- Closes an opening in the bumper of a robot vacuum cleaner, in front of an infrared range sensor that must see through it.
- Datum: the opening's centre on the bumper's outer face. The face is upright, convex to a radius of about 82 mm, and leans in by 5° toward its top.
- The opening runs through the 2.5 mm wall at 23° to the face's normal, in the horizontal plane. Seen along that direction it is 16.6 mm wide and 19 mm high, with 3.5 mm corner radii.
- The sensor's two lenses are 7 mm across and 9 mm apart, level with the centre. Their middle lies 1.8 mm from it along the face, toward the robot's rear, and they look out along the face's normal. Their faces stand about 4.8 mm behind the outer face.
- It takes knocks of about 10 N from outside and must not be pushed in or catch on furniture.
- Indoors, wiped with a damp cloth. 60,000 a year.

The window has to pass infrared, sit flush and stay put when it is knocked. Polycarbonate in a dark, infrared-passing tint does the first and is tough enough for the last.

The plug fills the whole 2.5 mm wall and follows its curve and lean, so no edge stands out. It is 0.1 mm smaller than the opening all round. Its sides run along the opening's own direction, 23° off the normal at the datum, so it slides in from behind, and the mould opens along the same line.

Behind the wall a lap 1.2 mm thick reaches 1.2 mm past the opening all round. It gives the glue about 90 mm² of face, so a 10 N knock pulls on it with 0.11 MPa. Plug and lap together are 3.7 mm deep, which leaves about 1 mm to the lenses at the middle and 0.4 mm at the rear lens's rim. A thicker lap would soon touch them, since the curved face falls away toward the sides.

The window stands 2.3 mm further toward the robot's rear than the brief's opening, square to the opening's direction (-x in the program). Centred on the datum, it would be too far forward for the sensor: the bumper's wall at the opening's rear edge would hide about 2 mm of the rear lens's 7 mm. The bumper's designer is asked to move the opening by the same 2.3 mm, since the window fits only there. Both lenses then look out with about 0.4 mm to spare at each side.

CAD program (CadQuery, mm):

```python
"""Left window. x forward, y left, z up; the origin is on the floor under the robot's middle, and the brief's datum lies at (81.1, 157.3, 51). The band is the bumper's wall."""

import math
import cadquery as cq

WALL = 2.5
SIDE_R, CORNER_R, CORNER_AT = 261, 82, 94
BAND_Z = 36
SEAM_Z = 65
FLARE, JUT = 0.9, 4  # at its foot the band stands outside the plan all round, and its front juts further forward
SIDE_WINDOW, SIDE_WINDOW_Z, SIDE_WINDOW_ANGLE = (18, 19, 3.5), 51, 67
SIDE_WINDOW_BACK = 2.3  # opening and window stand so far to the rear of the datum, so that the wall hides neither lens


def way(angle):
    return cq.Vector(math.cos(math.radians(angle)), math.sin(math.radians(angle)))


def heading(v):
    return math.degrees(math.atan2(v.y, v.x))


def apex(a, ra, b, rb):
    """The point ra from a and rb from b, to the left of a -> b."""
    d = (b - a).Length
    return a + way(heading(b - a) + math.degrees(math.acos((ra * ra + d * d - rb * rb) / (2 * ra * d)))) * ra


def spans(circles):
    """A closed chain of tangent circles (centre, radius): each with the angles between which it is used."""
    normals = [heading((q - p) * (r - s)) for (p, r), (q, s) in zip(circles, circles[1:] + circles[:1])]
    return [(p, r, normals[k - 1], normals[k - 1] + (normals[k] - normals[k - 1]) % 360) for k, (p, r) in enumerate(circles)]


def chain(circles, inset, z):
    def point(p, r, angle):
        v = p + way(angle) * (r - inset)
        return v.x, v.y

    arcs = spans(circles)
    p, r, a0, a1 = arcs[0]
    outline = cq.Workplane("XY", origin=(0, 0, z)).moveTo(*point(p, r, a0))
    for p, r, a0, a1 in arcs:
        outline = outline.threePointArc(point(p, r, (a0 + a1) / 2), point(p, r, a1))
    return outline.close().val()


SIDE_AT = (math.sqrt(4 * (SIDE_R - CORNER_R) ** 2 - 3 * CORNER_AT**2) - CORNER_AT) / 2  # the sides' centres lie this far beyond the middle
PLAN = [(way(a) * -SIDE_AT, SIDE_R) if a % 120 == 0 else (way(a) * CORNER_AT, CORNER_R) for a in range(0, 360, 60)]


def jutting(jut):
    """The plan's circles with the front and its two corners moved forward."""
    ahead, rear = cq.Vector(jut, 0), PLAN[3][0]
    corner = PLAN[1][0] + ahead
    flank = apex(corner, SIDE_R - CORNER_R, rear, SIDE_R - CORNER_R)
    return [
        (PLAN[0][0] + ahead, SIDE_R),
        (corner, CORNER_R),
        (flank, SIDE_R),
        PLAN[3],
        (cq.Vector(flank.x, -flank.y), SIDE_R),
        (cq.Vector(corner.x, -corner.y), CORNER_R),
    ]


def fall(z):
    """0 at the band's seam, 1 at its foot."""
    return (SEAM_Z - z) / (SEAM_Z - BAND_Z)


def band_line(z, depth=0):
    return chain(jutting(JUT * fall(z)), depth - FLARE * fall(z), z)


def port(k, angle, z):
    """The point on the band's outer face, on the k-th arc of the plan, that looks out at this angle."""
    centre, r = PLAN[k]
    return centre + way(angle) * (r + FLARE * fall(z)) + cq.Vector(JUT * fall(z), 0, z)


WINDOW_PORT = port(1, SIDE_WINDOW_ANGLE, SIDE_WINDOW_Z)


def band_wall(outer, inner, z0=BAND_Z, z1=SEAM_Z):
    """What lies between two depths under the band's outer face."""
    a, b = (cq.Solid.makeLoft([band_line(z, depth) for z in (z0, z1)], True) for depth in (outer, inner))
    return cq.Workplane(obj=a).cut(cq.Workplane(obj=b))


def side_window(grow=0):
    """The side window's outline, carried through the band along y, the way that its slide draws."""
    w, h, r = SIDE_WINDOW
    at = WINDOW_PORT - cq.Vector(SIDE_WINDOW_BACK, 0)
    return (
        cq.Workplane("XY")
        .box(w * way(SIDE_WINDOW_ANGLE).y + 2 * grow, 20, h + 2 * grow)
        .edges("|Y")
        .fillet(r + grow)
        .translate((at.x, at.y - 2, at.z))
    )


window = side_window(-0.1).intersect(band_wall(0, WALL))
window = window.union(side_window(1.2).intersect(band_wall(WALL, WALL + 1.2)))  # glued lap

result = window
```
